This is the metal body of a drive wheel for a heavy AGV, with a polyurethane rubber tread cast on. Distances are from the hub's inner face, outward.

- Tread: inside Ø208, from 4 to 79 mm.
- Bearings: two tapered roller bearings 32008 (40 × 68 mm), whose cups sit from 13.5 to 28 mm and from 36 to 50.5 mm. Each needs a shoulder against the other's side.
- Seal 55 × 68 × 8 at the inner face.
- Bearing nut: Ø58, from 56 mm. A socket must reach it from outside.
- Drive flange: seats at 64 mm on a Ø72 pilot, with six M8 screws and a 6 mm dowel on an 88 mm circle.
- Load: 5.3 kN standing, and half as much sideways at the floor, on a 240 mm wheel. Torque: 97 N m peak.
- 600 a year.

Rim, web and hub in one piece suit a casting, and 600 a year repay a pattern. Ductile iron takes the knocks of floor joints better than grey iron. The rim and hub taper slightly so that the pattern draws, and 4 mm radii join them to the web.

The rim is 9 mm thick under the tread, and the web is 14 mm. In the hub, one bore size, Ø67.94, seats both cups and the seal. An 8 mm rib of Ø61 between the cups gives each its shoulder, so they need no spacer.

At the outer end the bore opens to Ø72, 12 mm deep, which lets the socket on to the nut and centres the drive flange. The hub is Ø104 there, so the M8 threads have 4 mm of iron on either side. The screws see little: 97 / 0.044 = 2,200 N between six.

The part in CadQuery (millimetres):

```python
"""Wheel core."""

from math import sin, tan, radians
import cadquery as cq

SHRINK = 0.06
REAMED = 0.02
DOWEL_D, DOWEL_L = 6, 16
PITCH = {3: 0.5, 4: 0.7, 5: 0.8, 6: 1, 8: 1.25, 10: 1.5}
BEARINGS = {"6203": (17, 40, 12), "3205": (25, 52, 20.6), "6905": (25, 42, 9), "32008": (40, 68, 19)}
SEAT_X = 121
ROOT_Z = 36
NUT_Z = 82
HUB_X = 148
HUB_D = 78
TREAD_FROM = 4
TREAD_W = 75
CORE_D = 208
RIM_BORE = 190
WEB_FROM, WEB_TO, WEB_R, RIM_CHAMFER, CAST_TAPER = 20, 34, 4, 1, 0.03
HUB_OUT_D, HUB_L, HUB_RIB_D, HUB_PCD, HUB_SCREWS, HUB_TAP = 104, 64, 61, 88, 6, 15
MOUTH_D = 72
MOUTH_L = 12
CUP_FROM = SEAT_X + ROOT_Z - HUB_X
CUP_TO = SEAT_X + NUT_Z - HUB_X
DRIVE_T = 7


def profile(outline, plane="XY"):
    """A closed outline of (x, y) or (x, y, c): c > 0 is a chamfer, c < 0 a radius."""
    sketch = cq.Workplane(plane)
    for k, (x, y, *c) in enumerate(outline):
        draw = sketch.lineTo if k else sketch.moveTo
        if not c:
            sketch = draw(x, y)
            continue
        here = cq.Vector(x, y)
        before, after = outline[k - 1], outline[(k + 1) % len(outline)]
        a = (cq.Vector(*before[:2]) - here).normalized()
        b = (cq.Vector(*after[:2]) - here).normalized()
        half = a.getAngle(b) / 2
        leg = c[0] if c[0] > 0 else -c[0] / tan(half)
        start, end = here + a * leg, here + b * leg
        sketch = draw(start.x, start.y)
        if c[0] > 0:
            sketch = sketch.lineTo(end.x, end.y)
        else:
            middle = here + (a + b).normalized() * (-c[0] * (1 / sin(half) - 1))
            sketch = sketch.threePointArc((middle.x, middle.y), (end.x, end.y))
    return sketch.close()


def radial(outline):
    return [(d / 2, *rest) for d, *rest in outline]


def turned(outline):
    """Half section of a round piece, from (diameter, z, c): along the underside, up the outside, down the bore."""
    return profile(radial(outline), "XZ")


def tap_drill_depth(d, depth):
    return depth + 3 * PITCH[d]


CUP_BORE, CUP_D, CUP_W = BEARINGS["32008"]
TREAD_TO = TREAD_FROM + TREAD_W
CUP_SEAT = CUP_D - SHRINK
WHEEL_CORE = [(CUP_SEAT, 0, 0.8), (HUB_D, 0, 1), (HUB_D + 2 * CAST_TAPER * WEB_FROM, WEB_FROM, -WEB_R), (RIM_BORE - 2 * CAST_TAPER * (WEB_FROM - TREAD_FROM), WEB_FROM, -WEB_R),
              (RIM_BORE, TREAD_FROM, RIM_CHAMFER), (CORE_D, TREAD_FROM), (CORE_D, TREAD_TO), (RIM_BORE, TREAD_TO, RIM_CHAMFER), (RIM_BORE - 2 * CAST_TAPER * (TREAD_TO - WEB_TO), WEB_TO, -WEB_R),
              (HUB_OUT_D + 2 * CAST_TAPER * (HUB_L - WEB_TO), WEB_TO, -WEB_R), (HUB_OUT_D, HUB_L), (MOUTH_D, HUB_L, 0.5), (MOUTH_D, HUB_L - MOUTH_L), (CUP_SEAT, HUB_L - MOUTH_L, 0.8),
              (CUP_SEAT, CUP_TO - CUP_W), (HUB_RIB_D, CUP_TO - CUP_W), (HUB_RIB_D, CUP_FROM + CUP_W), (CUP_SEAT, CUP_FROM + CUP_W)]

core = turned(WHEEL_CORE).revolve(360, (0, 0, 0), (0, 1, 0))

# Blind tapped holes, drilled three pitches deeper than their thread.
hub_face = cq.Workplane("XY", origin=(0, 0, HUB_L))
core = core.copyWorkplane(hub_face).polarArray(HUB_PCD / 2, 30, 360, HUB_SCREWS).hole(8 - PITCH[8], tap_drill_depth(8, HUB_TAP))
core = core.copyWorkplane(hub_face).polarArray(HUB_PCD / 2, 30, 360, HUB_SCREWS).hole(8, HUB_TAP)

# A reamed hole, 2 deeper than its dowel goes in.
core = core.copyWorkplane(hub_face).pushPoints([(-HUB_PCD / 2, 0)]).hole(DOWEL_D - REAMED, DOWEL_L - DRIVE_T + 0.5 + 2)

result = core
```
